Everything that lifts in our wafer robot runs on this upright, 687 mm tall, at the rear of a round column. Measure from the column's axis (y rearward) and the upright's foot.

- Two profile rails, 15 mm wide and 640 long, lie on the plane y = 95 at x = ±66. Their M4 screws start at z = 40, every 60 mm.
- The lift motor's bracket bears on the same plane: M5 at x = ±40, z = 97 and 154. Behind that plane, bracket and motor are up to 64 mm wide and reach back to y = 123.5. The ball nut travels above them.
- End plates: M6 at (±39.5, 112) and (±67, 103), 4 mm dowels at (±39.5, 101).
- Covers behind: inner radius 131.85.

Lift thrust peaks at 1,070 N. Guide blocks ride 112 mm apart, with the wafer up to 872 mm from the rails. Repeatability there is 0.1 mm. 300 a year.

An error of 0.01 mm at one guide block grows to 0.01 × 872 / 112 = 0.08 mm at the wafer. As extruded, the section isn't true enough for that, so the seats of both rails and the bracket are milled in one set-up.

A year's spines use 300 × 0.687 = 206 m of section, which justifies a die in 6063-T6. The die gives these shapes along the whole length:

- A channel 66 mm wide, open to the front and reaching back to y = 125, takes in motor, bracket and nut. The bracket has 1 mm on each side.
- A void 14 mm wide in each limb saves metal. Solid ribs stay beside it: 14 mm wide for the rails' screws and 13 mm for the bracket's.
- A ledge 3 mm high locates the left rail; the right one is set from the left.

The back is rounded to 131.35 mm, 0.5 mm inside the covers. The ends are milled square to the seats, then drilled in a jig.

CAD program (build123d, mm):

```python
"""Spine."""

from build123d import *

def left_right(*points):
    return [(side * x, y) for side in (-1, 1) for x, y in points]


def shifted(points, dx, dy):
    return [(x + dx, y + dy) for x, y in points]


DOWEL_GRIP = 0.02
DOWEL_SEAT = 6  # how deep it stands in a blind hole
BASE_T = 16
COLUMN_D = 266.7
COVER_T = 1.5
FRAME_R = COLUMN_D / 2 - COVER_T
BOTTOM_T = 14
FRAME_Z = BASE_T + BOTTOM_T
FRAME_H = 687
SPINE_Y, SPINE_W, SPINE_R, SPINE_WALL = 95, 148, FRAME_R - 0.5, 4
CHANNEL_W, CHANNEL_Y, VOID_X, VOID_W, LEDGE_W, LEDGE_H = 66, 125, 53, 14, 4, 3
SPINE_SCREWS, SPINE_DOWELS = left_right((39.5, 112), (67, 103)), left_right((39.5, 101))
RAIL_X = 66
RAIL_Z = 370
RAIL_W = 15
RAIL_PITCH = 60
RAIL_HOLES = [(0, k * RAIL_PITCH) for k in range(-5, 6)]
SERVO_Z = 115
BRACKET_SCREWS = left_right((40, 12), (40, 69))
DOWN = (Align.CENTER, Align.CENTER, Align.MAX)


def top(points, z=0):
    return [Pos(x, y, z) for x, y in points]


def under(points, z=0):
    return [Pos(x, y, z) * Rot(180, 0, 0) for x, y in points]


def front(points, y=0):
    return [Pos(x, y, z) * Rot(90, 0, 0) for x, z in points]


def drill(places, diameter, depth):
    """Plain holes, and tapped ones at their major diameter."""
    with Locations(*places):
        Cylinder(diameter / 2, depth, align=DOWN, mode=Mode.SUBTRACT)


def pad(sketch, z0, z1, mode=Mode.ADD):
    extrude(Pos(0, 0, z0) * sketch, amount=z1 - z0, dir=(0, 0, 1), mode=mode)


def span(x0, x1, y0, y1, mode=Mode.ADD):
    with Locations(((x0 + x1) / 2, (y0 + y1) / 2)):
        Rectangle(abs(x1 - x0), abs(y1 - y0), mode=mode)


def patch(x0, x1, y0, y1, radius=0):
    with BuildSketch() as outline:
        span(x0, x1, y0, y1)
        if radius:
            fillet(outline.vertices(), radius)
    return outline.sketch


def corners(outline):
    """The vertices of a sketch at which its edges aren't tangent."""
    sharp = []
    for vertex in outline.vertices():
        ways = [e % t for e in outline.edges() for t in (0, 1) if (e @ t - Vector(vertex)).length < 1e-5]
        if len(ways) == 2 and ways[0].cross(ways[1]).length > 0.02:
            sharp.append(vertex)
    return sharp


def spine_section(stock=0):
    """stock: what the extrusion has on its seats for milling."""
    ledge = RAIL_W / 2 - RAIL_X  # the left rail lies against it, and the right one is set to the left
    with BuildSketch() as voids:
        for side in (-1, 1):
            span(side * VOID_X - VOID_W / 2, side * VOID_X + VOID_W / 2, SPINE_Y + SPINE_WALL, SPINE_R)
        Circle(SPINE_R - SPINE_WALL, mode=Mode.INTERSECT)
        fillet(corners(voids), 2)
    with BuildSketch() as section:
        span(-SPINE_W / 2, SPINE_W / 2, SPINE_Y - stock, COLUMN_D)
        span(ledge - stock, ledge + LEDGE_W + stock, SPINE_Y - LEDGE_H, SPINE_Y)
        Circle(SPINE_R, mode=Mode.INTERSECT)
        add(patch(-CHANNEL_W / 2, CHANNEL_W / 2, 0, CHANNEL_Y, 6), mode=Mode.SUBTRACT)
        add(voids.sketch, mode=Mode.SUBTRACT)
    return section.sketch


def spine_end_holes():
    """Places, size and depth: for the end plates' screws and for their dowels."""
    screws, dowels = (under(points) + top(points, FRAME_H) for points in (SPINE_SCREWS, SPINE_DOWELS))
    return (screws, 6, 18), (dowels, 4 - DOWEL_GRIP, DOWEL_SEAT + 1)


with BuildPart() as spine:
    pad(spine_section(), 0, FRAME_H)
    for holes in spine_end_holes():
        drill(*holes)
    drill(front(left_right(*shifted(RAIL_HOLES, RAIL_X, RAIL_Z - FRAME_Z)), SPINE_Y), 4, 13)
    drill(front(shifted(BRACKET_SCREWS, 0, SERVO_Z - FRAME_Z), SPINE_Y), 5, 15)

result = spine.part
```
